Opens the outer joint of a prosthetic finger when the tendon goes slack.

- It sits round the joint's 3 mm pin, in a slot 4.6 mm wide and 5.1 mm across.
- One end bears in a pocket of the inner finger piece, which reaches back 9.5 mm from the pin. The other bears in the fingertip piece, with 6 mm of room forward. Both ends lie on the back of the finger, about 2 mm above the pin's centre.
- With the finger open, the fingertip piece stands bent by 23 degrees. From there it closes by up to 69 degrees.
- Torque: at least 3.5 N mm open, so that the tip returns smartly, and no more than 13 at full bend, since the child works against it.
- It closes with every grip, in sweat and rain.
- Five to a hand, 1,500 a year.

A torsion spring on the pin fits the slot and needs no fastening. In 0.5 mm wire with a mean coil of 4 mm, seven turns and the 23 degrees between the legs give a rate of 190,000 × 0.5⁴/(64 × 4 × 7.06) = 6.6 N mm per radian. Wound up by 35 degrees when fitted, it gives about 4 N mm open; after another 69 degrees, about 12. The program draws it fitted, in the open joint. It must be coiled with the forward leg 35 degrees back from there: free, that leg rises 12 degrees toward the back of the finger, where the drawing has it drop by 23. Coiled as drawn, it would give no torque with the finger open.

At full bend the wire sees some 1,050 MPa with the coil's curvature counted, so it takes hard-drawn stainless spring wire, stress-relieved after coiling.

Closing winds the coil tighter. Its inside shrinks from 3.5 to about 3.4 mm and still clears the pin. The pitch of 0.53 keeps the turns just apart, and the coil is 4.2 mm long in its 4.6 mm slot.

The legs are plain and straight, 8.5 mm back and 5.5 mm forward, each within its pocket. Without hooks the spring slides into its slot crosswise to the pin's axis.

CAD program (CadQuery, mm):

```python
"""Joint spring, as fitted in the open joint. Free, its forward leg stands 35 degrees further toward the back of the finger."""

import math
import cadquery as cq

REST = 23  # bend of every joint on its opening stop
FIXED_LEG = 8.5
MOVING_LEG = 5.5
WIRE, COIL, TURNS, PITCH = 0.5, 4, 7, 0.53  # 3.9 N mm open, 11.7 at full flex


def spring_path():
    """Leg, coil, leg; closing the joint winds it tighter."""
    height = PITCH * (TURNS + REST / 360)
    frame = cq.Plane(origin=(0, -height / 2, 0), xDir=(0, 0, 1), normal=(0, 1, 0))
    coil = cq.Wire.makeHelix(PITCH, height, COIL / 2).moved(cq.Location(frame)).Edges()[0]
    first, last = coil.startPoint(), coil.endPoint()
    bend = math.radians(REST)
    forward = cq.Vector(math.cos(bend), 0, -math.sin(bend))
    return cq.Wire.assembleEdges(
        [
            cq.Edge.makeLine(first - cq.Vector(FIXED_LEG, 0, 0), first),
            coil,
            cq.Edge.makeLine(last, last + forward * MOVING_LEG),
        ]
    )


path = spring_path()
start = (-FIXED_LEG, -PITCH * (TURNS + REST / 360) / 2, COIL / 2)

result = cq.Workplane("YZ", origin=start).circle(WIRE / 2).sweep(path, transition="transformed")
```
